Below the overhanging console of a laboratory instrument, the lower front wall needs a cover that also holds a USB socket for a mouse. The wall is 2 mm steel, with holes 150 mm either side of the centre and 32 mm above the bench for 3.5 mm self-tapping screws driven from inside, 9.5 mm long. The cover spans 470 mm, flush with the ends of the side panels, from 13 mm above the bench to the console's edge at 51 mm. The console blows warm air down through slots that begin 33 mm out from the wall, and people put their hands under it to lift. The socket snaps into a 16 x 9 mm opening in a 3 mm wall, 28 mm up at the centre, and is 13 mm deep; its lead rises into the console through a grommet 15 mm out from the wall. Plugging is by hand, and spills and ethanol are usual. Make 600 a year.

The socket needs depth behind it, while the air slots and lifting hands above need the space in front. A depth of 25 mm serves both: it leaves 12 mm behind the socket for its leads, and ends 8 mm short of the first air slot.

The cover is a shallow tray, open toward the wall, injection-moulded in PC-ABS V0. Its 3 mm wall is what the socket's snaps are made for, and 1 degree of draft frees it from the mould.

- Two 7 mm bosses run from the front wall back to the steel wall. Screws from inside bite into them, so the visible face has no heads.
- The bosses are cored to within 3 mm of the face. Solid ones would leave sink marks there.
- A notch 16 mm wide in the top edge reaches 20 mm out, past the grommet's centre, and lets the USB lead up into the console.

The model, in FreeCAD:

```python
"""Plinth: the cover below the console.

x runs outward from the middle of the instrument, so the steel wall's outer face is at x = 233.
y = 0 is the centre, and z = 0 the bench.
"""

import math
import FreeCAD as App
import Part
from FreeCAD import Vector

HALF_L, HALF_W = 233, 235  # to the outside of the end walls; to the corners
PAN_Z = 13
SEAM_Z = 51
HEAVY = 3
DRAFT = 1
GAP = 0.2
PILOT = 2.8
BOSS = 7


def pair(a, b):
    return [(-a, b), (a, b)]


PLINTH_X = 258
USB_CUT = (16, 9)
PLINTH_SCREWS = pair(150, 32)
USB_AT = (0, 28)


def section(x, y, z, r=0):
    """A rectangle across x, from y[0] to y[1] and from z[0] to z[1], with corners of radius r."""
    (y0, y1), (z0, z1) = y, z
    if not r:
        return Part.makePolygon([Vector(x, *p) for p in ((y0, z0), (y1, z0), (y1, z1), (y0, z1), (y0, z0))])
    corners = []
    for cy, cz, start in (
        (y1 - r, z1 - r, 0),
        (y0 + r, z1 - r, 90),
        (y0 + r, z0 + r, 180),
        (y1 - r, z0 + r, 270),
    ):
        angles = [math.radians(start + a) for a in (0, 45, 90)]
        corners.append([Vector(x, cy + r * math.cos(a), cz + r * math.sin(a)) for a in angles])
    edges = []
    for i, corner in enumerate(corners):
        edges.append(Part.Arc(*corner).toShape())
        edges.append(Part.LineSegment(corner[2], corners[(i + 1) % 4][0]).toShape())
    return Part.Wire(edges)


def span(x, y, z, depth, taper, r=0):
    """A block from y[0] to y[1] and from z[0] to z[1] that narrows toward +x."""
    d = depth * math.tan(math.radians(taper))
    base = section(x, y, z, r)
    tip = section(x + depth, (y[0] + d, y[1] - d), (z[0] + d, z[1] - d), r - d if r else 0)
    return Part.makeLoft([base, tip], True, True)


def posts(x, points, d, depth, taper):
    """Round bosses or bores that start on a plane across x and narrow away from it, or widen if the taper is negative."""
    tip = d / 2 - depth * math.tan(math.radians(taper))
    return [Part.makeCone(d / 2, tip, depth, Vector(x, *p), Vector(1, 0, 0)) for p in points]


def round_room(room, wall):
    """Rounds the room in a moulding with half its wall, but for the mouth, which lies at HALF_L."""
    edges = [e for e in room.Edges if e.BoundBox.XMax > HALF_L + 1]
    return room.makeFillet(wall / 2, edges)


def plinth_body(inset=0):
    body = span(
        HALF_L,
        (-HALF_W + inset, HALF_W - inset),
        (PAN_Z + inset, SEAM_Z - GAP - inset),
        PLINTH_X - HALF_L - inset,
        DRAFT,
        r=0 if inset else 1,
    )
    if inset:
        body = round_room(body, inset)
    return body


def plinth_notch():  # for the USB lead
    y, z = USB_AT[0], SEAM_Z - 2
    return span(HALF_L, (y - 8, y + 8), (z - 6, z + 6), 20, 3)


plinth = plinth_body().cut(plinth_body(HEAVY))
plinth = plinth.multiFuse(posts(HALF_L, PLINTH_SCREWS, BOSS, PLINTH_X - HALF_L - 1, -0.6))
for hole in posts(HALF_L, PLINTH_SCREWS, PILOT + 0.1, PLINTH_X - HALF_L - HEAVY, 0.5):
    plinth = plinth.cut(hole)
usb_corner = Vector(PLINTH_X - HEAVY, USB_AT[0] - USB_CUT[0] / 2, USB_AT[1] - USB_CUT[1] / 2)
plinth = plinth.cut(Part.makeBox(HEAVY, *USB_CUT, usb_corner))
plinth = plinth.cut(plinth_notch())

result = plinth.removeSplitter()
Part.show(result)
```
